- Six of these tie the two floors of a robot's base together, so 900 are needed a year.
- Lower floor: 4 mm plate. Upper floor: 3 mm plate. Their facing sides are 106 mm apart, and four guide posts of the same length stand between them as well.
- Each floor has a 6.6 mm hole on the pillar's axis. M6 x 16 button-head screws come from outside.
- Beside the tightest pillar a tyre runs 17.5 mm from the axis.
- Load: up to 150 N along the pillar, pushing or pulling, and up to 35 N across it when the robot is pushed.
- Indoors, dry.

Length is what matters here: a pillar that differs from the guide posts would bend the upper floor. A turned rod, faced at both ends, holds 106 mm well and comes from bar in one chucking per end.

I take 14 mm bright aluminium bar in 6061-T6. It leaves 4 mm of wall round an M6 thread and gives the floors a broad seat, while the tyre stays 10.5 mm away. Strength does not decide: 150 N on the 126 mm² beside the thread is 1.2 MPa, and 35 N across a single pillar gives about 7 MPa in bending.

The threads are 15 mm deep in holes of 18 mm. The screws enter 12 mm through the thick floor and 13 mm through the thin one, so neither bottoms. Both ends have a 0.5 mm chamfer. The ends are alike, so a pillar cannot be fitted upside down.

The model, in build123d:

```python
"""Pillar."""

from build123d import *

CHASSIS_Z = 49
CHASSIS_T = 4
CHASSIS_TOP = CHASSIS_Z + CHASSIS_T
DECK_Z = 159
PILLAR_D = 14
HIGH = (Align.CENTER, Align.CENTER, Align.MAX)
DOWN = Rot(180, 0, 0)


def turned(*profile):
    """A solid of revolution about z from (radius, z) corners."""
    with BuildPart() as part:
        with BuildSketch(Plane.XZ):
            with BuildLine():
                Polyline(*profile, close=True)
            make_face()
        revolve(axis=Axis.Z)
    return part.part


PILLAR_L, ROD_THREAD, EDGE = DECK_Z - CHASSIS_TOP, 15, 0.5


def tapped_rod(outside):
    """A rod between chassis plate and deck, tapped M6 at both ends."""
    with BuildPart() as rod:
        add(turned((0, 0), *outside, (0, PILLAR_L)))
        with Locations(DOWN, Pos(0, 0, PILLAR_L)):
            Cylinder(3, ROD_THREAD, align=HIGH, mode=Mode.SUBTRACT)
            Cylinder(2.5, ROD_THREAD + 3, align=HIGH, mode=Mode.SUBTRACT)
    return rod.part


r = PILLAR_D / 2

result = tapped_rod([(r - EDGE, 0), (r, EDGE), (r, PILLAR_L - EDGE), (r - EDGE, PILLAR_L)])
```
